Where the lead leaves a servo case, something must close the opening, spare the wires a sharp edge and keep dust out. The lead is a flat ribbon of three 1.5 mm cores; the opening, split across its middle by the case's seam, is 6.6 × 3.4 mm in a wall 1.7 mm thick below the seam and 1.2 mm above it, thinned to 0.8 mm over the first millimetre above the seam, and outside the part may stand out 3 mm over a width of 9 mm. Just inside the wall, a circuit board's underside lies 2.4 mm above the opening's centre, and it should be pressed up against its stops. Expect grease, −10 to +55 °C and 200,000 pieces a year.

Nitrile rubber withstands the grease and gives enough to seal a split opening. The neck is 3.9 mm high for an opening of 3.4 mm, so closing the case squeezes it by 0.5 mm and fills the seam on both sides.

Flanges 1 mm thick and 8.2 mm wide stand either side of the wall and stop the part sliding through. The neck between them is 1.8 mm long, 0.1 mm more than the lower wall, which takes a pull on the lead; the thinner upper wall stays at least 0.6 mm clear of the inner flange. The inner one is 5.6 mm high, so its top lies 2.8 mm above centre, 0.4 mm higher than the board's underside. It is compressed there and holds the board up without a fastener.

Outside, a tapered boot 1.6 mm long supports the ribbon where it bends. With the flange it stands out 2.6 mm of the 3 allowed.

The passage is a slot of 4.5 × 1.5 mm, the ribbon's own size. A flat core forms it in a mould that parts along the lead, and the ribbon is threaded through before its wires are soldered.

The model, in build123d:

```python
"""Grommet. Along z from the case's outer face: boot, neck, and an inner flange that presses the board up on its ledges."""

from build123d import *

DRAFT = 0.6
BOTTOM_WALL = 1.7
LIP_PLAY = 0.12
CORE_D = 1.5
NOTCH_W, NOTCH_H, NECK_SQUEEZE = 6.6, 3.4, 0.5
FLANGE_W, FLANGE_H, INNER_FLANGE_H, FLANGE_T, BOOT_L = 8.2, 4.6, 5.6, 1.0, 1.6


def rectangle(x0, x1, width, radius=0.0, y=0.0):
    with BuildSketch() as plan:
        with Locations(((x0 + x1) / 2, y)):
            RectangleRounded(x1 - x0, width, radius) if radius else Rectangle(x1 - x0, width)
    return plan.sketch


def drafted(plan, z0, z1, mode=Mode.ADD, angle=DRAFT, end_r=0.0, lead_in=0.0):
    """A plan at z0, drawn up or down to z1 and narrowing on the way; end_r rounds its edges there, lead_in chamfers them."""
    start = Plane((0, 0, z0), z_dir=(0, 0, z1 - z0))
    with BuildPart() as prism:
        extrude(Pos(0, 0, z0) * plan, abs(z1 - z0), dir=start.z_dir)
        if angle:
            draft([face for face in prism.faces() if abs(face.normal_at().Z) < 0.5], start, angle)
        end = prism.edges().group_by(Axis.Z)[-1 if z1 > z0 else 0]
        if end_r:
            fillet(end, end_r)
        if lead_in:
            chamfer(end, lead_in)
    add(prism.part, mode=mode)


neck = BOTTOM_WALL + LIP_PLAY
with BuildPart() as grommet:
    drafted(rectangle(-FLANGE_W / 2, FLANGE_W / 2, FLANGE_H, 0.8), 0, FLANGE_T, angle=0)
    drafted(rectangle(-NOTCH_W / 2 - 0.2, NOTCH_W / 2 + 0.2, NOTCH_H + 0.4, 1.0), FLANGE_T, FLANGE_T + BOOT_L, angle=8)
    drafted(rectangle(-NOTCH_W / 2, NOTCH_W / 2, NOTCH_H + NECK_SQUEEZE, 0.5), 0, -neck, angle=0)
    drafted(rectangle(-FLANGE_W / 2, FLANGE_W / 2, INNER_FLANGE_H, 0.8), -neck, -neck - FLANGE_T, angle=0)
    with BuildSketch():
        SlotCenterToCenter(2 * CORE_D, CORE_D)
    extrude(amount=2 * FLANGE_H, both=True, mode=Mode.SUBTRACT)

result = grommet.part
```
